A pump's rotor hangs on this shaft, which floats in magnets at 28,800 rpm. Depths run down from the rotor's seat.

- Rotor: 22.03 mm spigot, 7 long; M16 bolt reaching 27.7 deep; two 4 mm pins on a 42 mm circle.
- Upper touchdown bearing: 55 mm bore, 16 to 25. The shaft and all rings down to 202 must pass through it. Clearance 0.15 mm a side.
- Shrunk targets, 50 mm outside: 39 mm bore at 28 to 76; 37 mm bore at 150 to 198. Interference 0.03 mm.
- Bonded rings, 37.07 mm bore: 76 to 150, and 198 to 202.
- Lower touchdown pair: 25 mm bore, 206 to 230. Clearance 0.15 mm a side and 0.2 mm at each end.
- Thrust disc: 20 mm bore, 230.2 to 256.4, clamped by an M17 x 1 nut 10 mm high.
- A position sensor faces the lower end at 269.8.

Build rate: 400 a year.

Everything but the rotor goes on from below, so the seats only grow toward the top: 17, 19.98, 24.7, 31, 37.03, 39.03, 50 and 54.7 mm. The two target seats differ by 2 mm, so the upper target slides freely past the lower seat and grips only at its own.

The steel is 42CrMo4, turned, then ground on seats and shoulders. It has to survive landing on the touchdown bearings. The 54.7 and 24.7 mm journals give 0.15 mm a side there, and a shoulder at 205.8 gives 0.2 mm at the end. A grinding wheel can't leave a sharp corner: the rings and the thrust disc would ride on its radius and not seat square. A radius of 0.3 mm would hold the disc 0.22 mm off its shoulder, and the 0.2 mm at that end would grow to 0.42 mm. So the corners at 28, 76 and 230.2 each have an undercut 2 mm wide and 0.3 mm deep in the seat, run 0.1 mm into the shoulder for the first 0.5 mm of its height. The shoulder at 76 is only 1 mm high and keeps the other 0.5 mm; the 4 mm ring against it keeps 2 mm of close seat, enough to centre it. The undercuts are turned with a 0.4 mm nose, so that they leave no sharp notch.

In the top, a 22 mm recess takes the rotor's spigot. It's 8 mm deep, so the 7 mm spigot can't bottom before the faces meet. Below it the M16 thread runs 24 mm. The thrust disc slides on at 19.98 mm against a shoulder, and a 15.4 mm relief lets the nut's thread run out. The lower end stops 0.8 mm from the sensor.

The model, in CadQuery:

```python
"""Shaft. Levels in the code count up from the pump's floor; the solid is then moved to stand on z = 0, with the rotor's seat on top at z = 269."""

import cadquery as cq

PITCH = 2
SNUG = 0.02
SHRINK = 0.03
UNDERCUT_W, UNDERCUT_T = 2, 0.3  # width and depth in the seat
UNDERCUT_H, UNDERCUT_IN = 0.5, 0.1  # height and depth in the shoulder


def steps(z, *lengths):
    """Points (r, z) of a stepped face, from z upward: each (diameter, where it ends)."""
    starts = [z] + [top for _, top in lengths]
    return [(d / 2, at) for (d, top), start in zip(lengths, starts) for at in (start, top)]


def undercut(seat, shoulder):
    """Steps of a ground seat up to its shoulder, with room for the wheel's radius in both. The tool's nose rounds the corners."""
    return (seat, shoulder - UNDERCUT_W), (seat - 2 * UNDERCUT_T, shoulder + UNDERCUT_IN), (seat + 2 * UNDERCUT_H, shoulder)


WEB_TOP = 120
AXIAL_GAP = 0.4
TOUCH_GAP = 0.15
TOUCH_END = 0.2
TARGET_D = 50
SENSOR_H = 10
RING_H = 6
CORE_H = 30
MOTOR_H = 66
SLEEVE_H = 4
LOW_SEAT_D, TOP_SEAT_D = 37, 39  # stepped, so that each target is tight only where it sits
TARGET_H = SENSOR_H + RING_H + CORE_H + 2
MOTOR_Z = WEB_TOP + SENSOR_H + 2 * RING_H + CORE_H
MODULES_TOP = MOTOR_Z + MOTOR_H + 2 * RING_H + CORE_H + SENSOR_H
TOP_BEARING = (55, 72, 9)
LOW_BEARING = (25, 47, 12)
LOW_BEARING_Z = 88
PAIR_TOP = LOW_BEARING_Z + 2 * LOW_BEARING[2]
YOKE_H = 18
DISC_H = 8
DISC_BORE = 20
DISC_HUB_D = 31
DISC_Z = LOW_BEARING_Z - YOKE_H - AXIAL_GAP - DISC_H
SHAFT_Z = 49
SHAFT_TOP = 318
SHAFT_H = SHAFT_TOP - SHAFT_Z
NUT_D = 17
THREAD_TOP = DISC_Z + 0.4
BOLT_D = 16
BOLT_THREAD = 24
PINS = [(21, 0), (-21, 0)]
NUT_RELIEF_D, NUT_RELIEF = 15.4, 2
REGISTER_D, REGISTER_H = 22, 8  # the rotor's spigot sits in the shaft's end, so that heat and speed tighten it
TOP_JOURNAL, LOW_JOURNAL = TOP_BEARING[0] - 2 * TOUCH_GAP, LOW_BEARING[0] - 2 * TOUCH_GAP
OUTSIDE = steps(
    SHAFT_Z,
    (NUT_D, THREAD_TOP),
    (NUT_RELIEF_D, THREAD_TOP + NUT_RELIEF),
    *undercut(DISC_BORE - SNUG, LOW_BEARING_Z - TOUCH_END),
    (LOW_JOURNAL, PAIR_TOP + TOUCH_END),
    (DISC_HUB_D, WEB_TOP - SLEEVE_H),
    *undercut(LOW_SEAT_D + SHRINK, MODULES_TOP - TARGET_H),
    *undercut(TOP_SEAT_D + SHRINK, MODULES_TOP),
    (TARGET_D, MODULES_TOP + 2),
    (TOP_JOURNAL, SHAFT_TOP),
)
BORE = steps(SHAFT_Z, (0, SHAFT_TOP - REGISTER_H), (REGISTER_D, SHAFT_TOP))
PIN_D = 4
PIN_DEPTH = 7

top = cq.Workplane("XY", origin=(0, 0, SHAFT_H))
register = cq.Workplane("XY", origin=(0, 0, SHAFT_H - REGISTER_H))

result = (
    cq.Workplane("XZ", origin=(0, 0, -SHAFT_Z))
    .polyline(OUTSIDE + BORE[::-1])
    .close()
    .revolve(360, (0, 0), (0, 1))
    # tapped hole for the bolt, with its core drilled deeper
    .copyWorkplane(register)
    .circle(BOLT_D / 2)
    .cutBlind(-BOLT_THREAD)
    .copyWorkplane(register)
    .circle((BOLT_D - PITCH) / 2)
    .cutBlind(-(BOLT_THREAD + 3 * PITCH))
    # pin holes
    .copyWorkplane(top)
    .pushPoints(PINS)
    .circle(PIN_D / 2)
    .cutBlind(-PIN_DEPTH)
)
```
